Please draw the paint cup for a gravity-feed spray gun. It sits on the gun leaning back 28°, and must take 0.5 L without paint reaching the rim, and drain to the last few drops with the gun level. The user should see how much is left.

Heights are from the top of the brass connector's hexagon. The cup is fixed for life to the connector's spigot: 14.4 mm across for the first 2 mm, then 16 mm up to 10 mm, with a 10.15 mm bore open at its top.

The lid screws on outside, with a 4 mm pitch thread of 104.6 mm crest diameter in a 106.4 mm skirt that reaches 18 mm down. Its sealing lip wedges into a 101 mm bore. Keep the rim below 165 mm. Solvents, water-based paint and thinner will be in it. The yearly number is 50,000.

Polypropylene resists the paints, lets the level show through and can be moulded round the spigot. The plastic fills the 14.4 mm groove under the 16 mm part, so the cup cannot pull off. The neck is thick there; elsewhere the wall is 1.5 mm.

The floor slopes at 37°, so with the cup leaning 28° its lowest side still falls 9° to the neck. There the flat ledge round the bore tips the other way and keeps back about 0.2 mL, some four drops. The sides then rise almost straight, with slight draft, to a rim 146.5 mm high. It holds 0.79 L to the brim. Half a litre stands about 108 mm high on the axis, and the lean lifts one edge by 27 mm, still 12 mm below the rim.

The rim is 104 mm outside and 101 mm inside for the lid's lip. It carries two turns of a 1 mm high thread at 4 mm pitch. Six engraved marks, 9 mm apart, are about 60 mL each; at 0.35 mm deep they leave 1.15 mm of wall.

CAD program (CadQuery, mm):

```python
"""Cup."""

import cadquery as cq

RELIEF = 2  # length of the groove at the spigot's foot
SPIGOT_D = 16
SPIGOT_L = 10
CUP_WALL, CUP_H, RIM_R, RIM_H = 1.5, 146.5, 52, 15
CUP_LINE, CUP_BENDS = [(12, 0), (14, 16.5), (46.8, 41), (49, 128.5)], (20, 42)
TICKS, TICK, TICK_LOW, TICK_PITCH, TICK_ANGLE, TICK_DEPTH = 6, (7, 1), 72, 9, 22, 0.35
LID_PITCH, RIDGE_H, RIDGE_CREST, RIDGE_FLANK, RIDGE_DROP = 4, 1, 1.25, 0.7, 10.5  # the lid's thread


def ridge(crest, way, z, turns):
    """A moulded thread that starts at height z; way: +1 if it points outward."""
    root, foot = crest - 1.4 * RIDGE_H * way, RIDGE_CREST / 2 + 1.4 * RIDGE_H * RIDGE_FLANK
    path = cq.Wire.makeHelix(LID_PITCH, LID_PITCH / 2, crest, center=cq.Vector(0, 0, z))
    half_turn = (
        cq.Workplane("XZ")
        .polyline([(root, z - foot), (crest, z - RIDGE_CREST / 2), (crest, z + RIDGE_CREST / 2), (root, z + foot)])
        .close()
        .sweep(path, isFrenet=True)
    )
    return half_turn.newObject(
        [
            half_turn.val().moved(cq.Location(cq.Vector(0, 0, k * LID_PITCH / 2), cq.Vector(0, 0, 1), 45 + 180 * k))
            for k in range(2 * turns)
        ]
    )


def cup_form(wall=0):
    """The cup's outside, or the room in it: z = 0 is the foot of the neck."""
    line = [(r - wall * a, z + wall * b) for (r, z), (a, b) in zip(CUP_LINE, ((1, 0), (1.04, 0.55), (0.99, 0.52), (1, 0.5)))]
    start = (0, line[0][1])
    side = cq.Sketch().polygon(
        [start, *line, (RIM_R - 1.1 * wall, CUP_H - RIM_H + wall / 2), (RIM_R - wall, CUP_H), (0, CUP_H), start]
    )
    for corner, radius in zip(line[1:], (CUP_BENDS[0] + wall, CUP_BENDS[1] - wall)):
        side = side.reset().vertices(cq.NearestToPointSelector((*corner, 0))).fillet(radius)
    side = side.reset()
    if wall:
        side = side.rect(2 * RIM_R, 2 * SPIGOT_L, mode="s")
    return cq.Workplane("XZ").placeSketch(side).revolve(360, (0, 0, 0), (0, 1, 0))


# The scale, engraved
ticks = (
    cq.Workplane("XZ", origin=(0, -RIM_R, 0))
    .pushPoints([(0, TICK_LOW + k * TICK_PITCH) for k in range(TICKS)])
    .rect(*TICK)
    .extrude(-10)
    .pushPoints([(TICK[0] / 2, TICK_LOW - TICK[1] / 2 + TICKS * TICK_PITCH / 2)])
    .rect(TICK[1], TICKS * TICK_PITCH)
    .extrude(-10)
    .rotate((0, 0, 0), (0, 0, 1), -TICK_ANGLE)
    .cut(cup_form(TICK_DEPTH))
)

spigot = (
    cq.Workplane("XY")
    .circle((SPIGOT_D - 1.6) / 2)
    .extrude(SPIGOT_L)
    .union(cq.Workplane("XY", origin=(0, 0, RELIEF)).circle(SPIGOT_D / 2).extrude(SPIGOT_L - RELIEF))
)

cup = (
    cup_form()
    .union(ridge(RIM_R + RIDGE_H, 1, CUP_H - RIDGE_DROP, 2))
    .cut(ticks)
    .cut(cup_form(CUP_WALL))
    .cut(spigot)
)

result = cup
```
